The skirt of an indoor robot is made of two half covers in 3 mm ABS, which meet at each side in an upright seam 0.6 mm wide. A backing piece behind each seam, fixed to the front half only, must close the view inside and keep the rear half's edge from sinking in, while that half still comes off. Seen from the side, the wall's inner face is an arc of 1,397 mm radius, starting upright at height 0 and running straight below that and above 302 mm; in plan it is round, with a radius of 251 mm at height 0 and 218 mm at 302 mm. The seam runs from 34 mm below height 0 to 402 mm above it. Inside, a deck's rim of 249.5 mm radius fills the heights from 2 to 4 mm, and a plate's rim of 194 mm radius those from 395 to 398 mm. The piece carries no load beyond a hand's push. Quantity: 600 a year.

ABS bonds well to ABS and moves with it as the room warms, so the strip is the same plastic, 2 mm thick. At 600 a year a forming tool is not worth it: the blank is laser cut and bent hot over a simple form.

It is curved one way only, along its height. Across its 20 mm width it stays flat, while the wall curves away by at most 10² / (2 × 196) = 0.26 mm at the edges, near the top. I therefore bend it to 1,396.7 mm, 0.3 mm inside the wall, so the edges still clear by 0.04 mm and the adhesive fills the rest.

Half the width is bonded to the front cover, and the other half stands free for the rear cover to lap over. The strip is one piece and runs from 33 mm below height 0 to 401 mm above it: straight up to height 0, along the arc up to 302 mm and straight again from there, past the plate's rim. For clearance, 1 mm of the seam stays open at each end.

A strip of a single radius, from 15 to 300 mm, would be simpler to bend, but it would leave 102 mm of the seam open at the top and 49 mm at the foot. At 398 mm the wall's inner radius is 196.7 mm, which leaves 2.7 mm beside the rim; the strip and its 0.3 mm gap take 2.4 mm of that, so 0.3 mm is left.

The deck's rim leaves only 251 - 249.5 = 1.5 mm, too little for the full 2 mm. A groove across the strip's inner face, from 1 to 5 mm, therefore leaves it 0.8 mm thick there, and it clears the rim by 1.5 - 0.3 - 0.8 = 0.4 mm. The groove is milled after bending, since a thin place would bend first. The strip is weakest there, but the rim stands right behind it and stops a push. With the rim in the groove, the front half has to go on and come off level, from the front.

The model, in build123d:

```python
"""Seam strip. Height 0 of the wall lies at z = 190; the z axis is the middle of the round skirt."""

import math
from functools import cache
from build123d import *

WALL = 3  # the skirt's half covers
BASE_R = 254
BELL_Z = 190
BELL_R = 1400
TAPER = 12.5  # above its arc the wall runs straight, at this lean
STRIP_Z = (157, 591)
GROOVE_Z = (191, 195)  # makes room for the deck's rim
GROOVE_R = 249.9  # the rim has 249.5
STRIP_W = 20
STRIP_T = 2
STRIP_R = BELL_R - WALL - 0.3
STRIP_DROP = Vector(0, STRIP_Z[0] - BELL_Z)  # the straight run below the arc
STRIP_RISE = STRIP_Z[1] - BELL_Z - STRIP_R * math.sin(math.radians(TAPER))
STRIP_RUN = Vector(-STRIP_RISE * math.tan(math.radians(TAPER)), STRIP_RISE)  # the straight run above the arc


@cache
def make_seam_strip():  # bonded behind a side edge of the front skirt; the rear skirt laps over it
    with BuildPart() as strip:
        with BuildSketch(Plane.XZ):
            with BuildLine():
                outer, inner = [CenterArc((BASE_R - BELL_R, BELL_Z), r, 0, TAPER) for r in (STRIP_R, STRIP_R - STRIP_T)]
                Polyline(outer @ 0, outer @ 0 + STRIP_DROP, inner @ 0 + STRIP_DROP, inner @ 0)
                Polyline(outer @ 1, outer @ 1 + STRIP_RUN, inner @ 1 + STRIP_RUN, inner @ 1)
            make_face()
        extrude(amount=STRIP_W / 2, both=True)
        with Locations((GROOVE_R, 0, sum(GROOVE_Z) / 2)):
            Box(2 * STRIP_T, 2 * STRIP_W, GROOVE_Z[1] - GROOVE_Z[0], align=(Align.MAX, Align.CENTER, Align.CENTER), mode=Mode.SUBTRACT)
    return strip.part


result = make_seam_strip()
```
